The negative leg of a type K circuit has to run unbroken through a vacuum feedthrough. Positions are from the housing's mouth, positive outward.

- Outside: a 0.8 mm contact strip lies along the conductor from +63.75 to +70.75 mm. It pushes with 10 N.
- Passes a 1.5 mm ceramic bore (+50.2 to +63.7), a 1.35 mm brazed collar (+48.4 to +50.2) and a 1.7 mm ceramic hole (0 to +3).
- Inside: a screw tab laps the last 21.5 mm, its hole 2.75 mm beyond the conductor's end. That hole must lie within 100 mm of the mouth and at least 25 mm beyond the positive lead's, which is at −48 mm.
- The lead spreads away from its positive partner, 7.9 mm beside it.
- The wall's temperature may add no error beyond ASTM E230 tolerance.
- Vacuum; 450 °C bake.
- 6,000 a year.

Only the type K negative alloy itself adds no false voltage when the two ends differ in temperature, so this is certified Alumel wire.

At 1.3 mm diameter it passes the collar with 0.05 mm for braze. The strip's push acts 1.05 mm off the axis: 10.5 N·mm gives 49 MPa of bending, plus 7.5 MPa direct, which soft nickel alloy should bear.

The wire is 150 mm long. That puts the tab's hole about 80 mm inside the mouth, 32 mm beyond the positive one. It is straightened and cut from the coil, and 0.2 mm chamfers help the ends into the holes.

The first 84 mm stay straight, through every bore and 13 mm past the mouth. Then two bends of 11° and 6° in one plane lead it away from its partner. Their 40 mm radius is gentle and can be formed by hand over a former after fitting. The last 36 mm are straight, which gives the tab a flat lie.

The model, in OpenSCAD:

```openscad
// Negative wire. The origin is its outer end, at +70.75 mm from the housing's mouth, and +X runs inward,
// against the brief's positions. The positive partner lies on the +Y side.

$fn = 96;

WIRE_D = 1.3;
WIRE_CHAMFER = 0.2;
BEND_R = 40;
MINUS_L = 150;
MINUS_BENDS = [[84, 180, 11], [18, 180, 6]];  // straight, side, angle

eps = 0.01;

// A straight piece along +X; its free ends are chamfered, the others run into the bends.
module straight_piece(length, first, last) {
    low = first ? WIRE_CHAMFER : -eps;
    high = last ? length - WIRE_CHAMFER : length + eps;
    rotate([0, 90, 0])
        hull() {
            cylinder(h = length, d = WIRE_D - 2 * WIRE_CHAMFER);
            translate([0, 0, low])
                cylinder(h = high - low, d = WIRE_D);
        }
}

// A bend that starts along +X and turns towards +Y.
module bend(angle) {
    translate([0, BEND_R, 0])
        rotate([0, 0, -90])
            rotate_extrude(angle = angle, $fn = 720)
                translate([BEND_R, 0])
                    circle(d = WIRE_D, $fn = 96);
}

// A wire that starts along +X; length is what is left of it from bend i on.
module wire(length, bends, i = 0) {
    if (i < len(bends)) {
        straight = bends[i][0];
        side = bends[i][1];
        angle = bends[i][2];

        straight_piece(straight, i == 0, false);
        translate([straight, 0, 0])
            rotate([side, 0, 0]) {
                bend(angle);
                translate([0, BEND_R, 0])
                    rotate([0, 0, angle])
                        translate([0, -BEND_R, 0])
                            rotate([-side, 0, 0])
                                wire(length - straight - BEND_R * angle * PI / 180, bends, i + 1);
            }
    } else {
        straight_piece(length, i == 0, true);
    }
}

wire(MINUS_L, MINUS_BENDS);
```
